A wind tunnel rig carries its drive and actuators in a pod on top of a slim pylon. We want the right half of the pod's skin, with the joint on the centre plane. Heights z are from the tilt axis, y aft from the shaft, and x to the right as one looks aft.

It must cover a case 188 wide (y = −86 to 228, z = 575 to 667), actuators reaching 96 from centre, and a plate from y = −175 to 345. Behind that it should close smoothly.

The pylon enters from below up to z = 559. It is 166 wide at most and runs from y = −205 to 462. Through the roof stands a swashplate, 128 across, with 25 wide lugs at the front and sides reaching radius 88 and dipping to about z = 853.

Keels 12 thick on the centre plane, and frames at y = −91, 233 and 695, will be cut to your inside. Wind is 50 m/s. One right half is needed.

The skin curves both ways, so rolled sheet is out, and a laminate for a single half would cost a mould and days of hand work. I form ABS sheet over a pattern, with a 3.15 wall. The sheet stretches to about 1.5 times its area, so it starts 5 thick; 3.15 is the mean, and the wall is thinner where it draws most. Roof and belly lean in 3° from the joint so the half lifts off. The flat ends at nose and tail lean in 3° too: square to the joint they would be 20 and 10 deep, and the skin would grip the pattern there as it cools and shrinks. The leaning flats run out into the curve about 35 and 11 from the joint, where they have come in by 1.8 mm at the nose and 0.6 at the tail.

It is widest at 115 from centre, which leaves room for the wall and cables outside the actuators. It runs from y = −215 to 876, with a long taper aft.

The roof opening has a radius of 72, 8 more than the swashplate, with notches 52 wide out to radius 102 for the lugs and their bolts. The lower opening follows the pylon with 1 mm of gap.

Screws along the joint sit on the centre plane, so each hole is half in this piece, and one washer holds both edges. Eleven more 5.5 holes fix roof and flank to the frames, because suction would lift a skin held only at its seam.

The part in build123d (millimetres):

```python
"""Right pod half."""

import math
from bisect import bisect
from functools import cache
from itertools import accumulate
from build123d import *

CASE_FRONT = -86
CASE_REAR = 228
LUG_ANGLES = (0, 180, 270)
POD_ROWS = [(-215, 596, 748, 20, 3), (-211, 570, 785, 46, 4), (-201, 555, 808, 67, 5), (-177, 547, 836, 90, 5.5), (-135, 544, 857, 107, 6),
            (-75, 542, 870, 115, 6), (20, 541, 872, 115, 6), (200, 539, 870, 112, 5.5), (350, 538, 862, 106, 5), (500, 537, 847, 97, 4.5),
            (650, 537, 826, 85, 4), (760, 541, 801, 70, 3.5), (830, 556, 771, 52, 3), (865, 590, 735, 30, 2.6), (876, 630, 700, 10, 2)]
POD_WALL, POD_DRAFT, POD_SEAM = 3.15, 3, 0.3
MAST_HOLE_R, NOTCH_R, NOTCH_W, NOTCH_Z = 72, 102, 52, 846
FRAME_T = 10
FRAME_Y, MID_FRAME_Y, TAIL_FRAME_Y = CASE_FRONT - FRAME_T / 2, CASE_REAR + FRAME_T / 2, 695
NOSE_SCREWS_Z, BROW_SCREWS_Y = (608, 670, 732, 787), (-176, -125)
SPINE_SCREWS_Y, BELLY_SCREWS_Y = [262 + 62 * k for k in range(7)], (530, 592, 654)
ROOF_SCREW_X = 60
SHOULDER_SCREW_Z = 845
SIDE_SCREWS_Z = (662, 725, 788)
MID_SCREWS_Z = (675, 742, 810)
TAIL_SCREWS_Z = (600, 685, 770)
PYLON_NOSE, PYLON_FLAT, PYLON_T, PYLON_TOP = -204, 14, 1.5, 559
PYLON_ARCS = [(38, 57, 3), (150, 22, 3), (700, 11, 3), (1560, 15, 40), (14, 75, None)]
METRIC = {3: (0.5, 3.4, 5.5, 2.5, 5.5), 4: (0.7, 4.5, 7, 3, 7), 5: (0.8, 5.5, 8.5, 4, 8), 6: (1, 6.6, 10, 5, 10), 8: (1.25, 9, 13, 6, 13),
          10: (1.5, 11, 16, 8, 16), 12: (1.75, 13.5, 18, 10, 18), 14: (2, 15.5, 21, 12, 21), 16: (2, 17.5, 24, 14, 24)}
DOWN = (Align.CENTER, Align.CENTER, Align.MAX)
X, Y, Z = Vector(1, 0, 0), Vector(0, 1, 0), Vector(0, 0, 1)


def aim(origin, z_dir, x_dir=None):
    return Location(Plane(origin, x_dir=x_dir, z_dir=z_dir))


def drilled(d, depth):
    Cylinder(d / 2, depth, align=DOWN, mode=Mode.SUBTRACT)


def pylon_line(out=0.0):
    """Corners of the right half of the pylon's outline, so far outside the middle of its skin: (point, heading, girth), alternately starting a straight and an arc."""
    point, heading, girth = Vector(POD_SEAM, PYLON_NOSE), 0.0, 0.0
    found, straight = [(point, heading, girth)], PYLON_FLAT - POD_SEAM
    for radius, angle, after in [*PYLON_ARCS, (0, 0, 0)]:
        straight = point.X - POD_SEAM if straight is None else straight
        point, girth = point + X.rotate(Axis.Z, heading) * straight, girth + straight
        found.append((point, heading, girth))
        if radius:
            point += (Y.rotate(Axis.Z, heading) - Y.rotate(Axis.Z, heading + angle)) * radius
            heading, girth, straight = heading + angle, girth + radius * math.radians(angle), after
            found.append((point, heading, girth))
    return [(p - Y.rotate(Axis.Z, h) * out, h, g) for p, h, g in found]


def pylon_edges(out):
    line = pylon_line(out)
    return [Edge.make_tangent_arc(a, X.rotate(Axis.Z, h), b) if k % 2 else Edge.make_line(a, b) for k, ((a, h, _), (b, _, _)) in enumerate(zip(line, line[1:]))]


def pylon_section(out):
    right = pylon_edges(out)
    across = [Edge.make_line(p, (-p.X, p.Y)) for p in (right[0] @ 0, right[-1] @ 1)]
    face = Face(Wire([*right, *across, *(e.mirror(Plane.YZ) for e in right)]))
    return face if face.normal_at().Z > 0 else -face


def pod_curve(y, bottom, top, half, power, lean, thin):
    """The right half of a full oval that leans in from the seam for draft, drawn in by so much at bottom, top and side."""
    middle, high = (bottom + top) / 2, (top - bottom) / 2
    lean = min(lean * half, 0.6 * high)
    turns = [k * math.pi / 400 for k in range(401)]
    rise = [abs(math.sin(t)) ** (2 / power) if 0 < k < 400 else 0 for k, t in enumerate(turns)]
    fine = [Vector(half * r, y, middle + (high - lean * r) * math.copysign(abs(math.cos(t)) ** (2 / power), math.cos(t))) for t, r in zip(turns, rise)]
    run = [0, *accumulate((b - a).length for a, b in zip(fine, fine[1:]))]
    points = [fine[0] - Z * thin[1]]
    for k in range(1, 16):
        i = bisect(run, run[-1] * k / 16) - 1
        ahead = (fine[i + 1] - fine[i]).normalized()
        inward = Y.cross(ahead)
        points.append(fine[i] + ahead * (run[-1] * k / 16 - run[i]) + inward * (thin[2] * inward.X ** 2 + thin[inward.Z < 0] * inward.Z ** 2))
    ways = [Vector(side * half, 0, -lean).normalized() * (run[-1] / 16) for side in (1, -1)]
    return Edge.make_spline([*points, fine[-1] + Z * thin[0]], ways, parameters=list(range(17)), scale=False)


def even_rows(rows, count=48):
    """Rows at even steps, on curves that pass through the given ones and never overshoot them."""
    steps = [math.hypot(b[0] - a[0], 2 * max(abs(v - u) for u, v in zip(a[1:4], b[1:4]))) for a, b in zip(rows, rows[1:])]
    rates = [[(v - u) / h for u, v in zip(a, b)] for a, b, h in zip(rows, rows[1:], steps)]
    slopes = [rates[0], *([2 * p * q / (p + q) if p * q > 0 else 0 for p, q in zip(a, b)] for a, b in zip(rates, rates[1:])), rates[-1]]
    found = []
    for i in range(count):
        s, k = i * sum(steps) / (count - 1), 0
        while k < len(steps) - 1 and s > steps[k]:
            s, k = s - steps[k], k + 1
        t, h = s / steps[k], steps[k]
        found.append([(1 + 2 * t) * (1 - t) ** 2 * a + t * (1 - t) ** 2 * h * p + t * t * (3 - 2 * t) * b + t * t * (t - 1) * h * q
                      for a, b, p, q in zip(rows[k], rows[k + 1], slopes[k], slopes[k + 1])])
    return found


def pod_curves(wall):
    rows, curves = even_rows(POD_ROWS), []
    for k, (y, bottom, top, half, power) in enumerate(rows):
        a, b = rows[max(k - 1, 0)], rows[min(k + 1, len(rows) - 1)]
        slopes = [abs(b[i] - a[i]) / (b[0] - a[0]) for i in (1, 2, 3)]
        along = wall if k in (0, len(rows) - 1) else wall * slopes[2] / math.hypot(1, slopes[2])
        thin = [max(wall * math.hypot(1, s) - along * s, 0) for s in slopes]
        lean = math.tan(math.radians(POD_DRAFT)) * min(math.hypot(1, max(slopes[:2])), 4)
        curves.append(pod_curve(y + math.copysign(along, -y), bottom, top, half, power, lean, thin))
    return curves


@cache
def pod_body(wall):
    """The pod's outer body, or the room that lies one wall inside it."""
    body = Solid.make_loft([Wire([curve, curve.mirror(Plane.YZ)]) for curve in pod_curves(wall)])
    # The flat ends lean in for draft too, from 0.05 inside the loft's own ends, so that the cut runs clear of their edges
    nose, tail, reach = POD_ROWS[0][0] + wall + 0.05, POD_ROWS[-1][0] - wall - 0.05, 200
    fall = reach * math.tan(math.radians(POD_DRAFT))
    outline = Wire.make_polygon([(0, nose), (reach, nose + fall), (reach, tail - fall), (0, tail), (-reach, tail - fall), (-reach, nose + fall)])
    return body.intersect(Solid.extrude(Face(outline), Z * 1000)).solid()


def on_pod(start, way):
    """The place on the outside of the pod that a ray from within meets, with z outward."""
    point, normal = max(pod_body(0).find_intersection_points(Axis(start, way)), key=lambda hit: hit[0].dot(way))
    normal = normal * math.copysign(1, normal.dot(way))
    if start[0] == POD_SEAM:
        point, normal = Vector(0, point.Y, point.Z), Vector(0, normal.Y, normal.Z).normalized()
    return aim(point, normal)


@cache
def pod_screws():
    """Screws into the nose keel, the tail keel, and the right and left top of the front frame."""
    nose = [*(on_pod((POD_SEAM, 0, z), -Y) for z in NOSE_SCREWS_Z), *(on_pod((POD_SEAM, y, 700), Z) for y in BROW_SCREWS_Y)]
    tail = [*(on_pod((POD_SEAM, y, 700), Z) for y in SPINE_SCREWS_Y), *(on_pod((POD_SEAM, y, 700), -Z) for y in BELLY_SCREWS_Y)]
    return nose, tail, *([on_pod((x, FRAME_Y - 1.5, 700), Z)] for x in (ROOF_SCREW_X, -ROOF_SCREW_X))


@cache
def side_screws(side):
    """The screws that hold one half of the pod against suction: into the front, the middle and the tail frame."""
    rows = [[on_pod((side, y, z), side * X) for z in heights] for y, heights in ((FRAME_Y, SIDE_SCREWS_Z), (MID_FRAME_Y, MID_SCREWS_Z), (TAIL_FRAME_Y + 2, TAIL_SCREWS_Z))]
    rows[0].append(on_pod((side, FRAME_Y - 1.5, SHOULDER_SCREW_Z), side * X))
    return rows


def mast_opening():
    with BuildSketch(Plane.XY.offset(NOTCH_Z)) as opening:
        Circle(MAST_HOLE_R)
        for angle in LUG_ANGLES:
            with Locations(Rot(0, 0, angle) * Pos(NOTCH_R / 2, 0)):
                RectangleRounded(NOTCH_R, NOTCH_W, 6)
    return opening.sketch


@cache
def make_right_pod_half():
    nose, tail, side, _ = pod_screws()
    with BuildPart() as half:
        add(pod_body(0))
        add(pod_body(POD_WALL), mode=Mode.SUBTRACT)
        split(bisect_by=Plane.YZ.offset(POD_SEAM))
        extrude(mast_opening(), 50, dir=Z, mode=Mode.SUBTRACT)
        extrude(Pos(0, 0, PYLON_TOP + 3) * pylon_section(PYLON_T / 2 + 1), 50, dir=-Z, mode=Mode.SUBTRACT)
        with Locations(*[place * Pos(0, 0, 1) for place in sum(side_screws(1), nose + tail + side)]):
            drilled(METRIC[5][1], POD_WALL + 3)
    return half.part


result = make_right_pod_half()
```
